When a guide robot is lifted, its sprung wheel arms drop. Something soft must end that movement at 7 degrees. Heights are from the lower end of a fixed upright rod.

- Rod: 10 mm in diameter. A flat plate closes its lower end and supports this part.
- Arm: it pivots 196 mm ahead of the rod and 10 mm up. Its flat underside is 35 mm up when level, and an 18 mm hole in it passes round the rod.
- Load: 51 N at rest on the stop, more when the robot is lifted suddenly.
- It must stay up on the rod by itself while the plate is being fitted.
- Wet floors, 0 to 40 °C.
- Quantity: 40 a year.

A plain ring does this, so I cut it from EPDM tube, which stands water and needs no mould. The tube must be cured on a mandrel: the bore of plain extruded hose can be 0.4 mm or more over size, and such a ring would slide off the rod.

The outside is 28 mm. The arm's hole is 18 mm, which would leave a landing 5 mm wide all round under a level arm. At 7 degrees the hole has moved 1.6 mm away from the pivot, so at the far rim, where the arm comes down, the landing is 14 − 1.6 − 9 × cos 7° = 3.5 mm wide. The bore is 9.7 mm, within 0.25 mm, on the 10 mm rod. Even the loosest ring is 0.05 mm tight, enough for its 6 g, so the ring stays up by itself until the plate is fitted.

The length follows from the angle. At 7 degrees the sloping underside first meets the ring's far rim, 196 + 14 = 210 mm from the pivot. Its height there is 10 + 25 / cos 7° − 210 × tan 7° = 9.4 mm, and the ring is cut to that. Rubber gives a little under load, so the arm settles slightly past 7 degrees.

CAD program (CadQuery, mm):

```python
"""Droop stop."""

import math
import cadquery as cq

SHEET = 3
STRETCHED = 0.97
PIVOT_Y = -140
PIVOT_Z = 42
SPRING_Y = 56
SPRING_Z = 77
TAIL_T = 10
DROOP = 7  # degrees: the wheels go 10 up and 17 down; the foot of a 1 in 12 ramp takes 9, of a 1 in 8 ramp 14
BRIDGE_Z = 123
SPRING_TOP = BRIDGE_Z - SHEET
GUIDE_D = 10
GUIDE_L = 88
DROOP_D = 28
GUIDE_Z = SPRING_TOP - GUIDE_L
DROOP_Z = round(  # where the tail meets the rim of the stop
    PIVOT_Z
    + (SPRING_Z - TAIL_T - PIVOT_Z) / math.cos(math.radians(DROOP))
    - (SPRING_Y + DROOP_D / 2 - PIVOT_Y) * math.tan(math.radians(DROOP)),
    1,
)


def tube(outer, inner, length):
    return cq.Workplane("XY").circle(outer / 2).circle(inner / 2).extrude(length)


def make_droop_stop():
    return tube(DROOP_D, STRETCHED * GUIDE_D, DROOP_Z - GUIDE_Z)


result = make_droop_stop()
```
